A tyre is needed for the wheels of a 36 kg rover that steers by skidding. It runs on concrete, paths and grass.

- Outside diameter: 190 mm.
- It sits on a polypropylene wheel centre. The rim's radius is 88 mm at the back edge and tapers by 1 degree over its 36.5 mm width.
- The wheel's front has five wedge-shaped recesses, which end just inside the rim.
- Load: 88 N normally, 175 N at worst, with 105 N sideways.
- Drive torque: 10 N m peak, both ways.
- It must never creep round the rim or roll off it while the rover turns on the spot.
- Quantity: 800 a year. Nobody should have to glue or stretch tyres by hand.

Moulding the tyre straight onto its wheel removes the hand work. I use a TPE grade that bonds to polypropylene. At 10 N m the rim passes 114 N, spread over about 20,000 mm², so the bond is hardly loaded.

I do not rely on the bond alone. The tyre is 40 mm wide and laps over both edges of the rim, which stops it rolling off. Ten lugs, one in each outer corner of the five recesses, stop it turning either way. One lug to a recess would hold only one way: it bears on one side and has about 20 mm free to the other, so torque the other way would rest on the bond alone. The two lugs in a recess are mirror images, with at least 12 mm between them.

The tread is 7 mm thick at the middle and crowned by 2 mm, so the shoulders dig in less when the wheel scrubs sideways. Thirty cross grooves, 3 mm deep at the middle, grip on grass and leave 4 mm of TPE beneath. The mould parts at the middle of the tread, where a small groove round the tyre takes the parting line below the running surface.

The part in build123d (millimetres):

```python
"""Tyre."""

from functools import cache
from math import radians, tan
from build123d import *

BASE = (Align.CENTER, Align.CENTER, Align.MIN)
WHEEL_D, TYRE_W, TYRE_MID, CROWN = 190, 40, 18, 2
GROOVES, GROOVE_DEPTH, GROOVE_W = 30, 3, 5
SECTORS, FACE_R, RIM_R, RIM_H, WALL = 5, 85, 88, 36.5, 2.5
BOSS_R, BOSS_FOOT, BOSS_H = 17, 39.5, 41.4
RECESS_W, RECESS_ANGLE, RECESS_DRAFT, DRAFT = 10, 7.7, 2, 1


def turned(*profile, mode=Mode.ADD):
    """Adds a body of revolution about z, from its (r, z) corners."""
    with BuildSketch(Plane.XZ) as section:
        Polygon(*profile, align=None)
    revolve(section.sketch, Axis.Z, mode=mode)


def recess_half_width(r):
    return RECESS_W / 2 + (r - BOSS_R) * tan(radians(RECESS_ANGLE))


def wheel_recess(grow=0):
    """One wedge along +x; grown by the wall, it is the rib that the recess makes on the inside."""
    floor, top = WALL - 2 * grow, BOSS_H + 2
    lean, rim_lean = tan(radians(RECESS_DRAFT)), tan(radians(DRAFT))
    with BuildPart() as wedge:
        for z in (floor, top):
            more = grow + (z - BOSS_FOOT) * lean
            with BuildSketch(Plane.XY.offset(z)):
                Polygon(*[(r, s * (recess_half_width(r) + more)) for r, s in ((5, -1), (100, -1), (100, 1), (5, 1))], align=None)
        loft(ruled=True)
        near = lambda z: BOSS_R - grow + (BOSS_FOOT - z) * lean
        far = lambda z: FACE_R + 2 * grow + (z - RIM_H) * rim_lean
        turned((near(floor - 1), floor - 1), (far(floor - 1), floor - 1), (far(top + 1), top + 1), (near(top + 1), top + 1), mode=Mode.INTERSECT)
    return wedge.part


@cache
def wheel_outside():
    """The wheel centre as a solid body: a shallow cone with a domed boss and five deep wedges."""
    with BuildPart() as body:
        with BuildSketch(Plane.XZ):
            with BuildLine():
                Polyline((4, BOSS_H), (0, BOSS_H), (0, 0), (RIM_R, 0), (RIM_R - RIM_H * tan(radians(DRAFT)), RIM_H), (FACE_R + 0.5, RIM_H), (BOSS_R - 0.5, BOSS_FOOT), (BOSS_R - 1.5, BOSS_FOOT + 1))
                RadiusArc((BOSS_R - 1.5, BOSS_FOOT + 1), (4, BOSS_H), -120)
            make_face()
        revolve(axis=Axis.Z)
        with PolarLocations(0, SECTORS):
            add(wheel_recess(), mode=Mode.SUBTRACT)
        fillet(body.edges().filter_by(lambda e: e.geom_type not in (GeomType.CIRCLE, GeomType.LINE) and e.length > 50 and e.center().Z > RIM_H), 1.2)
        with BuildSketch(Plane.XY.offset(BOSS_H - 1)), PolarLocations(9.5, 3):
            SlotOverall(7, 3.5)
        extrude(amount=1, mode=Mode.SUBTRACT)
    return body.part


@cache
def make_tyre():
    r, inner, outer = WHEEL_D / 2, TYRE_MID - TYRE_W / 2, TYRE_MID + TYRE_W / 2
    shoulder, lug = 5, 5.5
    with BuildPart() as tyre:
        with BuildSketch(Plane.XZ):
            with BuildLine():
                tread = ThreePointArc((r - CROWN, inner + shoulder), (r, TYRE_MID), (r - CROWN, outer - shoulder))
                top = RadiusArc(tread @ 1, (r - CROWN - shoulder - 1, outer), -7)
                bottom = RadiusArc(tread @ 0, (r - CROWN - shoulder - 1, inner), 7)
                Polyline(top @ 1, (FACE_R + 0.65, outer), (FACE_R + 0.6, RIM_H), (RIM_R - RIM_H * tan(radians(DRAFT)), RIM_H), (RIM_R, 0), (RIM_R - 2, 0), (RIM_R - 1.6, inner), bottom @ 1)
            make_face()
            with Locations((r, TYRE_MID)):
                RegularPolygon(0.5, 4, mode=Mode.SUBTRACT)
        revolve(axis=Axis.Z)
        with BuildSketch(Plane.XY.offset(inner)):
            with PolarLocations(r, GROOVES, 180 / GROOVES):
                Polygon((-GROOVE_DEPTH, -GROOVE_W / 4), (0.5, -GROOVE_W * 0.55), (0.5, GROOVE_W * 0.55), (-GROOVE_DEPTH, GROOVE_W / 4), align=None)
        extrude(amount=TYRE_W, mode=Mode.SUBTRACT)
        with BuildPart() as lugs:  # they key the tyre into both outer corners of each recess, against torque either way
            for s in (-1, 1):
                with PolarLocations(0, SECTORS), Locations((FACE_R - 3, s * (recess_half_width(FACE_R) - 2), WALL)):
                    Cone(lug + 0.6, lug, outer - WALL, rotation=(0, 0, -80 * s), align=BASE)
            Cylinder(RIM_R - 1.5, outer, align=BASE, mode=Mode.INTERSECT)
            add(wheel_outside(), mode=Mode.SUBTRACT)
    return tyre.part


result = make_tyre()
```
